On top of a garden robot's console, this cover holds a soft key mat in place and finishes the keypad. The console has a recess for the cover, 51.4 × 91.4 mm with 4.2 mm corners and 0.5 mm deep. The mat is 40 × 84 mm and lies in the middle of the recess, flush with its floor. From the mat's centre, four square keys of 13 mm with 3 mm corners stand 0.9 mm above it at u = 9, v = ±10.5 and ±31.5. Seven lamps shine up through it at u = −13, v = −33, −23, −13, 0, 10, 20 and 30. The keys must move freely. The cover must fit into the recess, sits out in sun and rain, and is needed 20,000 times a year.

The part is flat and carries no load beyond holding down the mat's edge, so a mould would be wasted on it. A steel-rule die cuts it from 0.5 mm self-adhesive PET film, in a UV-stabilised grade, as plain PET yellows and turns brittle in the sun.

At 51 × 91 mm it has 0.2 mm of room all round in the recess, lies flush with the console and overlaps the mat by 5.5 mm at front and rear and 3.5 mm at the sides. That margin bonds to the console while the rest bonds to the mat, so no screws or clips are needed. Corners of 4 mm are less likely to lift than sharp ones.

The key openings are 13.6 mm square, 0.3 mm clear all round, and at this thickness the keys still stand 0.4 mm proud, so a finger finds them. Each lamp has a 3 mm hole.

CAD program (build123d, mm):

```python
"""Keypad overlay."""

from build123d import *

KEYPAD_L = 51
KEYPAD_W = 91
OVERLAY = 0.5
KEYS = [(9, y) for y in (-31.5, -10.5, 10.5, 31.5)]  # on the keypad
KEY = 13
LAMPS = [(-13, y) for y in (-33, -23, -13, 0, 10, 20, 30)]
KEYPAD = (-KEYPAD_L / 2, KEYPAD_L / 2, KEYPAD_W / 2, 4)

with BuildPart() as overlay:
    with BuildSketch():
        RectangleRounded(KEYPAD_L, KEYPAD_W, KEYPAD[3])
        with Locations(KEYS):
            RectangleRounded(KEY + 0.6, KEY + 0.6, 3.3, mode=Mode.SUBTRACT)
        with Locations(LAMPS):
            Circle(1.5, mode=Mode.SUBTRACT)
    extrude(amount=OVERLAY)

result = overlay.part
```
